A light feeler roller follows stair treads and floors, and this is the core between its tyre and its fixed journal.

- Journal: aluminium, 19.8 in diameter and 6.7 long from the feeler arm's face. Beyond it is a retaining flange, 28 in diameter and 2 thick.
- Tyre: rubber, 56 outside and 8 wide. Its bore is moulded at 41 and should be stretched by about 1. A rib 4 wide and 1 high runs round the middle of the bore.
- The arm's steel face limits it on the other side, and it must turn freely between the two.
- A spring presses it down with a few newtons. It takes knocks from nosings and runs at walking pace.
- Rain, dust, -15 to 35 °C, and nobody will grease it.

Needed: 1,600 a year.

With so little load and no grease, the hub can be its own bearing. Acetal runs dry on the aluminium journal and doesn't swell much in rain, so I need neither bush nor ball bearing.

The bore is 20, which gives 0.2 on the journal. With a flat side toward the arm, its bearing length would be 6 against a journal of 6.7. Those 0.7 of end play wouldn't keep it free: the tyre is as wide as the rim, so when the roller slides over to the arm, the rubber's side would rub on the steel. So the hub has a collar round the bore on the arm's side, 28 in diameter and 0.4 high. That holds the tyre off the arm, makes the bearing length 6.4 and leaves 6.7 - 6.4 = 0.3 of end play for dirt. The retaining flange sinks into a recess 29 wide and 2 deep, which keeps the roller flat while the rim stays 8 wide under the tyre.

The rim is 42 in diameter and stretches the tyre by 1. A groove 4 wide and 1 deep takes the tyre's rib, so a sideways scrape on a nosing can't push it off. All of it is plain turning from bar.

CAD program (FreeCAD, mm):

```python
"""Roller hub."""

import FreeCAD as App
import Part
from FreeCAD import Vector

ROLLER_HUB_R = 21
ROLLER_WIDTH = 8
ROLLER_COLLAR = (14, 0.4)  # radius and height; it holds the tyre's side off the feeler arm


def section(*corners):
    """Half of a turned piece's section, as (radius, z) corners."""
    points = [Vector(r, 0, z) for r, z in corners]
    return Part.Face(Part.makePolygon(points + points[:1]))


TYRE_RIB = [(ROLLER_HUB_R - deep, ROLLER_WIDTH / 2 + z) for deep, z in ((0, -2), (1, -2), (1, 2), (0, 2))]


def make_roller_hub():
    """The rim starts at z = 0; the collar stands out below it, toward the arm."""
    collar, high = ROLLER_COLLAR
    profile = section(
        (10, -high),
        (collar, -high),
        (collar, 0),
        (ROLLER_HUB_R, 0),
        *TYRE_RIB,
        (ROLLER_HUB_R, ROLLER_WIDTH),
        (14.5, ROLLER_WIDTH),
        (14.5, ROLLER_WIDTH - 2),
        (10, ROLLER_WIDTH - 2),
    )
    return profile.revolve(Vector(0, 0, 0), Vector(0, 0, 1), 360)


result = make_roller_hub()
Part.show(result)
```
